Turning a pipette's volume dial should give ten clear clicks a turn, alike in both directions, and the dial must then stay where it is left. Design the spring that does this.

It acts on a star on the counter's first wheel. The star has ten V notches, 4.6 mm from the wheel's axis at the bottom, with ridges at 5.7 mm. A fixed round boss, 3.6 mm across and 2.8 mm high, stands 10.5 mm from the same axis and is the only hold.

The room above the boss's plate is 3.2 mm high: a circle of 9.5 mm radius about the wheel's axis, with a pocket 8.1 mm wide that reaches past the boss, to 12.8 mm from that axis.

The whole dial, with its thread and seal, must turn with less than 50 N mm. It works dry at room temperature, for thousands of settings. Quantity: 50,000 a year.

A single arm would push the wheel sideways against its bearing. This spring is a hairpin looped round the boss, with two noses that press on the star from opposite sides. With ten notches, both noses drop in together.

It is sheared and formed from 301 stainless strip, 0.3 mm thick and 3 mm wide, which fits the height. Its bends are at least 1.2 mm inside, four times the thickness, so the hard strip does not crack. Each nose slopes 50° on both sides, which makes it ride out alike either way.

The loop is formed 5° tighter than it sits, so each nose starts with about 0.5 mm of preload. A ridge lifts it another 0.9 mm. I estimate 0.75 N in the notch and 2 N on the ridge. At the loop that gives 2 x 12.6 / (3 x 0.3² / 6) = 560 MPa, which hard-rolled 301 stands. The click torque is still to be tested.

CAD program (CadQuery, mm):

```python
"""Click spring, drawn as it sits with its noses in two notches; free, its loop is bent 5° further than drawn."""

from math import atan, cos, pi, radians, sin, tan
import cadquery as cq

MODULE = 0.75
WHEEL_TEETH = 20
PINION_TEETH = 8
AXLE_X = MODULE * (WHEEL_TEETH + PINION_TEETH) / 2
FIGURES = 10
BOSS_R = 1.8
STAR_R, STAR_ROOT_R = 5.8, 4.55
CLICK_T, CLICK_H, CLICK_BEND_R, NOSE_ANGLE, LEG_ANGLE, TAIL_L = 0.3, 3, 1.2, 50, 30, 2.6
LOOP_R = BOSS_R + 0.1


def click_path():
    """The corners of the click spring's centre line (tail, nose, knee, loop, knee, nose, tail), and the radii of its five bends."""
    rise, lean, half = radians(NOSE_ANGLE), radians(LEG_ANGLE), pi / FIGURES
    bend, loop = CLICK_BEND_R + CLICK_T / 2, LOOP_R + CLICK_T / 2
    flank = atan((STAR_R * cos(half) - STAR_ROOT_R) / (STAR_R * sin(half)))
    nose_y, back_x = STAR_ROOT_R + (bend + CLICK_T / 2) / cos(flank) - bend / cos(rise), AXLE_X + loop / sin(lean)
    knee_x = (back_x * tan(lean) - nose_y) / (tan(rise) + tan(lean))
    side = [(-TAIL_L * cos(rise), nose_y + TAIL_L * sin(rise)), (0, nose_y), (knee_x, nose_y + knee_x * tan(rise))]
    return [*[(x, -y) for x, y in side], (back_x, 0), *side[::-1]], [bend, bend, loop, bend, bend]


def right_side(corners, radii):
    """The strip's right-hand side along the centre line: its start, the (start, middle, end) of each bend, and its end."""
    points = [cq.Vector(*corner) for corner in corners]
    runs = [(b - a).normalized() for a, b in zip(points, points[1:])]
    shifts = [cq.Vector(run.y, -run.x) * (CLICK_T / 2) for run in runs]
    bends = []
    for i, (corner, radius) in enumerate(zip(points[1:-1], radii)):
        before, after = runs[i], runs[i + 1]
        half = (before * -1).getAngle(after) / 2
        inward = (after - before).normalized()
        setback = radius / tan(half)
        side_radius = radius + CLICK_T / 2 if before.cross(after).z > 0 else radius - CLICK_T / 2
        bends.append((
            corner - before * setback + shifts[i],
            corner + inward * (radius / sin(half) - side_radius),
            corner + after * setback + shifts[i + 1],
        ))
    return points[0] + shifts[0], bends, points[-1] + shifts[-1]


corners, radii = click_path()
there = right_side(corners, radii)
back = right_side(corners[::-1], radii[::-1])

spring = cq.Workplane("XY").moveTo(there[0].x, there[0].y)
for start, middle, end in there[1]:
    spring = spring.lineTo(start.x, start.y).threePointArc(middle, end)
spring = spring.lineTo(there[2].x, there[2].y).lineTo(back[0].x, back[0].y)
for start, middle, end in back[1]:
    spring = spring.lineTo(start.x, start.y).threePointArc(middle, end)
spring = spring.lineTo(back[2].x, back[2].y).close().extrude(CLICK_H)

result = spring
```
